This cover closes the rear end of a warehouse robot's skirt, from 57 to 207 mm above the floor, on a body plan of 1,000 x 680 mm with 135 mm corners, and meets the side covers 350 mm behind the robot's middle. It rests on a steel plate whose top is 204 mm above the floor, with M4 threads 430 mm back at 20 and 170 mm either side, and must slide off rearward, over a bumper whose top is at 56 mm and whose screw heads, 65 mm above the floor, come within 4.7 mm of the plan's edge, and under the waist wall, which stands 405 mm back and starts at 208 mm. Three controls with 30 mm collars, 46 mm apart and 160 mm high, are worked through it, and at the right rear corner it leaves room for a scanner's plate with corners (back, right) at (439, 223), (361, 223), (361, 329), (479, 329) and (479, 263), rounded off 115 mm from the point (365, 205); 200 a year.

A deep shell with big round corners, 200 times a year, is work for thermoforming: one cheap tool, and a router for the openings. PC-ABS stands knocks from trolleys.

Wall and roof are drawn as one 3 mm skin. Forming stretches the sheet, and 3 mm sheet would leave a wall this deep at about half that. So it takes a hollow tool and sheet of about 6 mm, and the first forming must show what is left: the roof may not pass 3.5 mm, as only 4 mm lie between the steel plate and the robot's wall. Such a tool leaves the wall thickest at its lower edge, where it may not pass 4 mm, as the lean leaves 4.4 mm outside the bumper's screw heads; what is over is routed off inside. The roof comes out thinner, so the lower edge is cut 147 mm below the roof's underside: measured from the top, a 2 mm roof would let it down onto the bumper. The wall leans in 1.2 degrees to leave the tool, and an 8 mm radius joins it to the roof. The roof lies on the steel plate, so the cover hangs from above and nothing is screwed through the upright wall. Its four holes are 5 mm for M4 screws, which takes up the spread of a formed part. With the screws and the scanner out, it slides back under the robot's wall.

The controls look through one window of 136 x 44 mm, 7 mm clear of their collars all round. One window is easier to line up than three holes. At the corner the roof has an opening round the scanner's plate with a 1 mm gap; the wall outside it stays whole. The cover stops half a millimetre short of the seam's line.

CAD program (CadQuery, mm):

```python
"""Rear cover, drawn in the front cover's place, turned half round about the robot's middle: its rear is at -x, its right side at -y.
z = 0 is its lower edge, 57 above the floor."""

import cadquery as cq

CLEAR = {3: 3.4, 4: 4.5, 5: 5.5, 6: 6.6, 8: 9, 10: 11, 12: 13.5}
LENGTH, WIDTH, CORNER = 1000, 680, 135
CORNER_X, CORNER_Y = LENGTH / 2 - CORNER, WIDTH / 2 - CORNER
SEAM_X, SEAM_GAP = 350, 1
SKIRT_BOTTOM, SKIRT_TOP = 57, 207  # the covers slide off over the bumper, under the waist wall
COVER_T, EDGE_R = 3, 8
DRAFT = 1.2  # the upright covers lean in to leave the forming tool
SERVICE_WINDOW = (136, 44, 6)
CHARGE_Z = 160
OPENING_R = 116
OPENING = [(-439, -222), (-360, -222), (-360, -330), (-480, -330), (-480, -263)]
END_COVER_SCREWS = [(-430, y) for y in (-170, -20, 20, 170)]  # all cover screws lie outside the waist


def body_outline(out=0):
    """The body's plan, grown by out."""
    return cq.Sketch().rect(LENGTH + 2 * out, WIDTH + 2 * out).vertices().fillet(CORNER + out).reset()


def body_block(height, inset=0):
    """The skirt's outer form, or with an inset the room inside it."""
    return (
        cq.Workplane("XY")
        .placeSketch(body_outline(-inset))
        .extrude(height - inset, taper=DRAFT)
        .faces(">Z")
        .edges()
        .fillet(EDGE_R - inset)
    )


def keep_between_seams(skin, short=SEAM_GAP / 2):
    """Keeps what lies ahead of the front seams."""
    beyond = cq.Workplane("XY", origin=(-SEAM_X - short, 0, 0)).box(
        LENGTH, LENGTH, LENGTH, centered=(False, True, True)
    )
    return skin.cut(beyond)


def scanner_opening(height):
    disc = cq.Workplane("XY").center(-CORNER_X, -CORNER_Y).circle(OPENING_R).extrude(height)
    return (
        cq.Workplane("XY")
        .polyline(OPENING)
        .close()
        .extrude(height)
        .intersect(disc)
        .edges("|Z")
        .fillet(6)
    )


SKIRT_H = SKIRT_TOP - SKIRT_BOTTOM


def end_cover(window):
    """An end cover with that window."""
    width, height, corner = window
    opening = (
        cq.Workplane("YZ", origin=(-LENGTH / 2, 0, CHARGE_Z - SKIRT_BOTTOM))
        .rect(width, height)
        .extrude(3 * COVER_T)
        .edges("|X")
        .fillet(corner)
    )
    screws = (
        cq.Workplane("XY")
        .pushPoints(END_COVER_SCREWS)
        .circle((CLEAR[4] + 0.5) / 2)
        .extrude(SKIRT_H + COVER_T)
    )
    skin = body_block(SKIRT_H).cut(body_block(SKIRT_H, COVER_T))
    return keep_between_seams(skin).cut(scanner_opening(SKIRT_H)).cut(screws).cut(opening)


result = end_cover(SERVICE_WINDOW)
```
